Four strips of eight 0.2 ml tubes are to be spun at 5,000 rpm with at least 500 x g at every tip; the tubes are 6.0 mm wide under 7 mm rims, 9 mm apart, reach 17.5 mm below the rim and have 7.8 mm caps, and a filled strip weighs 2.6 g. The rotor, 20,000 a year, sits on a hub whose cone is 8.0 mm wide at the datum and narrows upward by 15 degrees a side, with flats 6.05 mm apart; above the cone a 0.7 mm wire clip lies in the rotor 6 mm up, shut in by a 19 mm cap. Loaded, it may sweep a 96 mm circle up to 21 mm above the datum and must clear a cover 37 mm across at 4.8 mm below; it is pulled off by hand with up to 30 N and wiped with 70% ethanol.

Straight strips call for straight rows, so two wings carry two rows of eight holes each. The wings rise at 35 degrees, which swings the tips outward. The worst tip then runs at 24.9 mm and gets 28 x 24.9 = 700 x g. With flat wings it would run at 16 mm and get only 450.

Glass-filled nylon is stiff and stands ethanol. At 2.4 mm the plate is thin enough for the mould's halves to meet inside the slanted holes, so no slides are needed. The holes are 6.2 mm, with a lead-in that still leaves the rims a seat. Rows 8.5 mm apart clear the caps.

The 21 mm floor holds the cap's seat, made 0.24 mm too small so that the cap can be welded in. Below it a sleeve carries the conical socket, with flats 6.2 mm apart.

CAD program (build123d, mm):

```python
"""Strip rotor."""

import math
from build123d import *

UP = (Align.CENTER, Align.CENTER, Align.MIN)
DOWN = (Align.CENTER, Align.CENTER, Align.MAX)


def sin(angle):
    return math.sin(math.radians(angle))


def cos(angle):
    return math.cos(math.radians(angle))


def tan(angle):
    return math.tan(math.radians(angle))


DRAFT = 0.6
CONE_D = 8
CONE_ANGLE = 15
SOCKET_FLATS = 6.2
SLEEVE_D = 11.5
ROTOR_T, FLOOR_Z, LEAD_IN = 2.4, 7, 0.5
CAP_D = 19
CAP_SINK = 1
CAP_SHEAR = 0.24
ROTOR_L = 72.5
FLOOR_W = 21
WING_L = 18
WING_ANGLE = 35
TUBE_PITCH, TUBE_HOLE, TUBES, ROWS = 9, 6.2, 8, (4.8, 13.3)  # take strips of 0.2 ml tubes
WING_ROWS = [Rot(0, 0, turn) * Pos(0, FLOOR_W / 2, FLOOR_Z) * Rot(WING_ANGLE, 0, 0) * Pos(0, row, 0) for turn in (0, 180) for row in ROWS]  # z points out of the holes


def post(d, height):
    """A drafted boss or core pin, d across at its tip on z = 0; its root lies at z = height."""
    return Solid.make_cone(d / 2, d / 2 + abs(height) * tan(DRAFT), abs(height), Plane(origin=(0, 0, 0), z_dir=(0, 0, height)))


def turned(*profile):
    """A solid of revolution about z from (radius, z) corners; a third number rounds its corner."""
    with BuildPart() as body:
        with BuildSketch(Plane.XZ) as section:
            Polygon(*[corner[:2] for corner in profile], align=None)
            for r, z, radius in (corner for corner in profile if len(corner) == 3):
                fillet(section.vertices().sort_by_distance((r, z, 0))[0], radius)
        revolve(axis=Axis.Z)
    return body.part


def cone_r(z):
    return CONE_D / 2 - z * tan(CONE_ANGLE)


def with_socket(plate):
    """Gives a rotor the sleeve that sits on the hub's cone, and the seat for clip and cap."""
    with BuildPart() as socket:
        Cone(cone_r(0), cone_r(FLOOR_Z), FLOOR_Z, align=UP)
        Box(SLEEVE_D, SOCKET_FLATS, FLOOR_Z, align=UP, mode=Mode.INTERSECT)
        for z, flare in ((0, LEAD_IN), (2 * LEAD_IN, -LEAD_IN)):
            with BuildSketch(Plane.XY.offset(z)):
                Circle(CONE_D / 2 + flare)
                Rectangle(SLEEVE_D, SOCKET_FLATS + 2 * flare, mode=Mode.INTERSECT)
        loft()
    with BuildPart() as rotor:
        add([plate, post(SLEEVE_D, FLOOR_Z - 2)])
        add(socket.part, mode=Mode.SUBTRACT)
        with Locations((0, 0, FLOOR_Z)):  # a shear joint: the upper step centres the cap, the lower one melts
            Cylinder(CAP_D / 2 + 0.05, 0.3, align=DOWN, mode=Mode.SUBTRACT)
            Cylinder((CAP_D - CAP_SHEAR) / 2, CAP_SINK, align=DOWN, mode=Mode.SUBTRACT)
    return rotor.part


def tube_hole(d, depth, flare):
    """Runs down from z = 0, with a lead-in that leaves a seat for the tube's rim."""
    return turned((0, 1), (d / 2 + (1 + LEAD_IN) * tan(flare), 1), (d / 2, -LEAD_IN), (d / 2, -depth), (0, -depth))


def wing_section():
    """Half the strip rotor seen from its end, as (y, z): underside first."""
    knee, tip = Vector(FLOOR_W / 2 + ROTOR_T * tan(WING_ANGLE / 2), FLOOR_Z - ROTOR_T), Vector(FLOOR_W / 2 + WING_L * cos(WING_ANGLE), FLOOR_Z + WING_L * sin(WING_ANGLE))
    return [Vector(0, knee.Y), knee, tip + Vector(sin(WING_ANGLE), -cos(WING_ANGLE)) * ROTOR_T, tip, Vector(FLOOR_W / 2, FLOOR_Z), Vector(0, FLOOR_Z)]


with BuildPart() as plate:
    with BuildSketch(Plane.YZ):
        Polygon(*wing_section(), align=None)
    extrude(amount=ROTOR_L / 2, both=True)
    fillet(plate.edges().filter_by(Plane.YZ).group_by(Axis.Y)[-1], 2)
    mirror(about=Plane.XZ)
    with Locations(WING_ROWS), GridLocations(TUBE_PITCH, 0, TUBES, 1):
        add(tube_hole(TUBE_HOLE, ROTOR_T + 0.5, 30), mode=Mode.SUBTRACT)

result = with_socket(plate.part)
```
